Clean air leaves the dust bin of a robot vacuum at the rear and must reach the fan's inlet. Design the piece that carries it there and also closes the fan's scroll.

Datum: robot's centre, +y rearward, heights from the floor.
- Fan axis: (16, −15). Blades end at 56.8 mm.
- Scroll: open rim at 57.5. From the fan's axis its spiral grows from about 30 to 37 mm, and its mouth is 38.2 mm toward +x.
- Screw posts, 2.9 mm screws, tops at 57.5: (44.4, −34.9), (−16.7, −33.9), (42, 26.2), (±44, 56).
- Bin's outlet: 70 mm wide, centred on x = 0, from 60 to 66.9 up. A foam gasket surrounds it and needs a flat face at y = 64.2. The gasket is 4.5 mm wide, and its opening is 72 mm wide, from 59.5 to 67.5 up.
- A separate cover will close the top at 68 and carry the gasket's upper edge. A step on its underside locates it and fills the channel's top 0.6 mm, except in the last 5 mm before the gasket.

The fan wants at least a 30 mm inlet. 300,000 a year.

One moulding does both jobs: a 1.8 mm plate closes the scroll, and walls on top of it form the channel. The blades run 0.7 mm below the plate.

The channel is left open at the top for the separate cover. The mould then draws straight up and down, which a closed tube with a bend wouldn't allow.

The inlet is 34 mm, or 908 mm². The channel is 72 mm wide at the bin and 8.7 high, 626 mm², more than the bin's own mouth of 70 × 6.9, 483 mm². Beside the fan's inlet it narrows to 39.5 mm, and the cover's step leaves 8.1 mm of its height: 320 mm², which is its tightest place. Its corners are rounded with large radii where the flow turns in to the fan.

At the bin's end a flange 82 mm wide faces the gasket. It hangs down to 55 mm, so that the gasket's lower edge is backed too.

Five holes of 3.2 mm match the posts. PC-ABS keeps the thin plate stiff and flat.

CAD program (OpenSCAD, mm):

```openscad
// Duct. The scroll's lid, with the channel that comes from the bin.

$fn = 180;
eps = 0.01;

THIN = 1.8;
RIB_DRAFT = 0.6;
CLEAR = 3.2;  // for 2.9 thread-forming screws
SILL_Y = 64.5;
FAN_AT = [16, -15];
DUCT_Z = 57.5;
DUCT_TOP = 68;
INLET_D = 34;
DUCT_END = SILL_Y - 0.3;
VOLUTE_R = 31;
VOLUTE_STEP = 2.4;
FAN_FEET = [[28.4, -19.9], [-32.7, -18.9]];
FAN_EAR = [26, 41.2];
DUCT_EARS = [[44, 56], [-44, 56]];
OUTLET = [36, 59.5, 67.5];
GASKET_W = 4.5;

floor_z = DUCT_Z + THIN;
lean = (DUCT_TOP - floor_z) * tan(RIB_DRAFT);
screws = concat([for (f = FAN_FEET) FAN_AT + f], [FAN_AT + FAN_EAR], DUCT_EARS);

// x, y and the radius that rounds the corner, counterclockwise
DUCT_CORNERS = [
    [FAN_AT.x - 19.5, FAN_AT.y - 19.5, 18.5],
    [OUTLET[0], FAN_AT.y - 19.5, 18.5],
    [OUTLET[0], SILL_Y + 4, 0],
    [-OUTLET[0], SILL_Y + 4, 0],
    [-OUTLET[0], 50, 12],
    [FAN_AT.x - 19.5, 5, 20]
];

function polar(r, a) = r * [cos(a), sin(a)];

function arc(centre, r, from, sweep, steps = $fn / 4) =
    [for (i = [0 : steps]) centre + polar(r, from + sweep * i / steps)];

// One corner of an outline that is grown by an amount
function corner(before, at, after, r, by) =
    let (
        u = at - before,
        v = after - at,
        turn = atan2(cross(u, v), u * v),
        from = atan2(u.y, u.x) - 90,
        out = polar(1 / cos(turn / 2), from + turn / 2),
        bend = sign(turn) * r
    )
    r == 0 ? [at + by * out] : arc(at - bend * out, bend + by, from, turn);

function xy(c) = [c.x, c.y];

function duct_points(more = 0) =
    let (c = DUCT_CORNERS, n = len(c))
    [for (i = [0 : n - 1])
        each corner(xy(c[(i + n - 1) % n]), xy(c[i]), xy(c[(i + 1) % n]), c[i][2], more)];

module slab(x0, x1, y0, y1) {
    translate([x0, y0]) square([x1 - x0, y1 - y0]);
}

// The fan's spiral, clockwise from its tongue to its outlet.
module volute(more) {
    r = VOLUTE_R + more;
    a = VOLUTE_STEP;
    x = -1.2;
    y = -1;
    tongue = 15 - more;
    mouth = 40 - more;
    start = asin((tongue - y) / r);
    offset(r = -1.5) offset(delta = 1.5)
        polygon(concat(
            arc([x + a, y + a], r + 2 * a, 90, 90),
            arc([x, y + a], r + a, 180, 90),
            arc([x, y], r, 270, 90 + start),
            [[mouth, tongue], [mouth, y + r + 3 * a]]
        ));
}

// The channel's outline, grown by more0 at z0 and by more1 at z1
module duct_prism(z0, more0, z1, more1) {
    low = duct_points(more0);
    high = duct_points(more1);
    n = len(low);
    polyhedron(
        points = concat(
            [for (p = low) [p.x, p.y, z0]],
            [for (p = high) [p.x, p.y, z1]]
        ),
        faces = concat(
            [[for (i = [0 : n - 1]) i]],
            [[for (i = [n - 1 : -1 : 0]) n + i]],
            [for (i = [0 : n - 1]) [i, n + i, n + (i + 1) % n]],
            [for (i = [0 : n - 1]) [i, n + (i + 1) % n, (i + 1) % n]]
        )
    );
}

// Narrows from the plate to its edge at z
module flange(z) {
    up = z > floor_z;
    narrower = (up ? z - floor_z : DUCT_Z - z) * tan(RIB_DRAFT);
    w = OUTLET[0] + 5;
    hull() {
        translate([0, 0, DUCT_Z])
            linear_extrude(THIN)
                slab(-w, w, DUCT_END - THIN, DUCT_END);
        translate([0, 0, up ? z - eps : z])
            linear_extrude(eps)
                slab(-w + narrower, w - narrower,
                     DUCT_END - THIN + narrower, DUCT_END - narrower);
    }
}

module plate() {
    translate([0, 0, DUCT_Z])
        linear_extrude(THIN)
            intersection() {
                union() {
                    translate(FAN_AT) volute(THIN);
                    polygon(duct_points(THIN + 0.4));
                    for (s = screws) translate(s) circle(d = 7);
                    slab(-44, 44, 52.5, DUCT_END);
                }
                slab(-100, 100, -100, DUCT_END);
            }
}

module channel() {
    difference() {
        union() {
            intersection() {
                duct_prism(floor_z - eps, THIN, DUCT_TOP, THIN - lean);
                translate([-100, -100, 0])
                    cube([200, 100 + DUCT_END - 1, 100]);
            }
            flange(DUCT_TOP);
        }
        duct_prism(floor_z - eps, -lean, DUCT_TOP + eps, 0);
    }
}

module hole(d, at) {
    translate([at.x, at.y, DUCT_Z - eps])
        cylinder(d = d, h = THIN + 2 * eps);
}

difference() {
    union() {
        plate();
        channel();
        flange(OUTLET[1] - GASKET_W);
    }
    hole(INLET_D, FAN_AT);
    for (s = screws) hole(CLEAR, s);
}
```
